The outer wall of a countertop deep fryer; 200,000 a year. Datum: middle of the fryer at worktop height, x across, y to the rear.

- Base frame: its pocket takes 220 × 350 mm with 25 mm corners, from z = 11. M3 screws come up at x ±45, y −167, z 92 and at x ±57, y 167, z 11. Its front arch hides edges up to z = 102 and back to y = −107.
- Rear bracket: sits at z = 251.5 from y = 95 back; M3 screws come down at x ±57, y 167.
- Bowl: its flange rests at z = 263.9; 32 N of oil.
- Oil box: 216.4 mm wide, up to z = 82, slides out forwards. It holds oil between z = 9 and 65; the user should see how much.
- Carry handles: one a side, 28 mm deep, 45 N upward each, on two 4.2 mm screws at y ±30, z 208.
- Dial: 12 mm shaft at x 0, z 107; settings at −20, 0 and 60°.
- Wiped with wet cloths; seen from all sides.

The box leaves only 1.8 mm a side inside the 220 mm pocket, so the wall must be thin, and it is in full view. I take brushed 304 sheet, 0.61 mm thick, which leaves 1.2 mm a side.

At this volume it is pierced flat, wrapped round four 25 mm corners and butt welded at the rear, where the seam shows least. All holes lie clear of the corners.

The front is cut away below z = 92 and ahead of y = −116, which lets the box out and keeps the cut edges 9 to 10 mm behind the frame's arch. The rear steps down to 251.5 mm for the bracket.

Six tabs, 14 mm wide, fold inwards between relief notches. Their 4.5 mm holes take M3 weld nuts, since the sheet is too thin to thread.

A slot of 144 × 26 mm in each side shows the oil's level between z = 29.5 and 55.5; a fuller box just looks full. The slots' edges and the sides' lower edges stay bare, the front arch's cut edges lie open to a hand that reaches in while the box is out, and so does the upper edge while the bowl is out. Left square, punched 0.61 mm sheet can cut a hand that wipes along it, so both corners of all these edges are rounded by 0.2 mm, which leaves 0.21 mm flat between them. The press coins them while the blank is flat; this flattens the burr too and spares the brushed face. A handle screw carries 45 / 2 = 23 N, which is 23 / (4.2 × 0.61) = 9 MPa in the sheet. The pull also acts some 14 mm out from the wall, midway in the handle, and its 45 × 14 = 630 N·mm bends the sheet: if only 30 mm of it at each screw took this, that is 630 / (60 × 0.61² / 6) = 169 MPa, still below 304's yield of about 210 MPa. Three shallow marks show the dial's settings.

The model, in CadQuery:

```python
"""Shell."""

import cadquery as cq

SHEET = 0.61
EDGE_R = 0.2  # coined on both corners of the edges that a hand can reach
SIDES = (-1, 1)
WIDTH, DEPTH, CORNER = 220, 350, 25
FRONT, REAR = -DEPTH / 2, DEPTH / 2
SHELL_FOOT, SHELL_REAR_TOP, STEP_Y = 11, 251.5, 95
ARCH_Y, ARCH_Z, ARCH_R = -116, 92, 20  # cut edge behind the front frame
SIGHT_L, SIGHT_H, SIGHT_Y, SIGHT_Z = 144, 26, 3, 42.5
TAB_W, TAB_L, TAB_HOLE, NUT_PILOT = 14, 13, 8, 4.5  # tabs for DIN 929 M3 weld nuts
FRONT_TABS = [(s * 45, FRONT + TAB_HOLE) for s in SIDES]
REAR_TABS = [(s * 57, REAR - TAB_HOLE) for s in SIDES]
TABS = [cq.Location(cq.Vector(x, FRONT, ARCH_Z)) for x, _ in FRONT_TABS]
TABS += [cq.Location(cq.Vector(x, REAR, SHELL_FOOT), cq.Vector(0, 0, 1), 180) for x, _ in REAR_TABS]
TABS += [cq.Location(cq.Vector(x, REAR, SHELL_REAR_TOP), cq.Vector(1, 0, 0), 180) for x, _ in REAR_TABS]
MARK_R, MARK_L, MARK_W = 53, 4, 1.5
CARRY_Z = 196
CARRY_SCREWS = [(s * 30, 12) for s in SIDES]
DIAL_Z, BOX_OUT, DRAIN = 107, -20, 60
SETTINGS = (BOX_OUT, 0, DRAIN)
JOURNAL = 12
RIM_Z = 264.5


def block(w, d, r, z0, z1):
    """An upright block with round corners."""
    return cq.Workplane("XY", origin=(0, 0, z0)).rect(w, d).extrude(z1 - z0).edges("|Z").fillet(r)


# bent tab, with its foot at the origin
bend = 1 + SHEET
tab = (
    cq.Workplane("YZ", origin=(-TAB_W / 2, 0, 0))
    .moveTo(0, 4)
    .lineTo(0, bend)
    .tangentArcPoint((bend, 0), relative=False)
    .lineTo(TAB_L, 0)
    .lineTo(TAB_L, SHEET)
    .lineTo(bend, SHEET)
    .tangentArcPoint((SHEET, bend), relative=False)
    .lineTo(SHEET, 4)
    .close()
    .extrude(TAB_W)
    .cut(cq.Workplane("XY", origin=(0, TAB_HOLE, -1)).circle(NUT_PILOT / 2).extrude(2))
)
notch = cq.Workplane("XY").box(TAB_W + 3, 2, 3.5).translate((0, 0, 0.75))

# wrapped sheet
top = RIM_Z - SHEET
result = block(WIDTH, DEPTH, CORNER, SHELL_FOOT, top).cut(
    block(WIDTH - 2 * SHEET, DEPTH - 2 * SHEET, CORNER - SHEET, SHELL_FOOT - 1, top + 1)
)
seam = cq.Workplane("XY").box(0.1, DEPTH, 2 * RIM_Z).translate((0, DEPTH / 2, 0))
result = result.cut(seam)  # butt-welded rear seam

# openings across the whole width
side = cq.Workplane("YZ", origin=(-WIDTH, 0, 0))
arch = (
    side.polyline([(-DEPTH, 0), (ARCH_Y, 0), (ARCH_Y, ARCH_Z), (-DEPTH, ARCH_Z)])
    .close()
    .extrude(2 * WIDTH)
    .edges("|X and >Y and >Z")
    .fillet(ARCH_R)
)
step = (
    cq.Workplane("YZ", origin=(-WIDTH, 0, 0))
    .polyline([(STEP_Y, SHELL_REAR_TOP), (DEPTH, SHELL_REAR_TOP), (DEPTH, RIM_Z), (STEP_Y, RIM_Z)])
    .close()
    .extrude(2 * WIDTH)
    .edges("|X and <Y and <Z")
    .fillet(2)
)
sight = cq.Workplane("YZ", origin=(-WIDTH, SIGHT_Y, SIGHT_Z)).slot2D(SIGHT_L, SIGHT_H).extrude(2 * WIDTH)
result = result.cut(arch).cut(step).cut(sight)

# blunt the slots' edges and the sheet's lower and upper edges, but not the upright lines at the bends and the seam
bare = [e for e in result.edges().vals() if e.Length() > 1 and not ARCH_Z + 1 < e.Center().z < SHELL_REAR_TOP - 1]
result = result.newObject(bare).fillet(EDGE_R)

# tabs
for at in TABS:
    result = result.cut(notch.val().moved(at)).union(tab.val().moved(at))

# carrying handle screws
result = result.cut(
    cq.Workplane("YZ", origin=(-WIDTH, 0, CARRY_Z)).pushPoints(CARRY_SCREWS).circle(4.5 / 2).extrude(2 * WIDTH)
)

# dial journal and setting marks
result = result.cut(cq.Workplane("XZ", origin=(0, FRONT, DIAL_Z)).circle((JOURNAL + 4) / 2).extrude(-1))
for a in SETTINGS:
    mark = (
        cq.Workplane("XZ", origin=(0, FRONT, DIAL_Z))
        .transformed(rotate=(0, 0, -a))
        .center(0, MARK_R)
        .rect(MARK_W, MARK_L)
        .extrude(-0.2)
    )
    result = result.cut(mark)
```
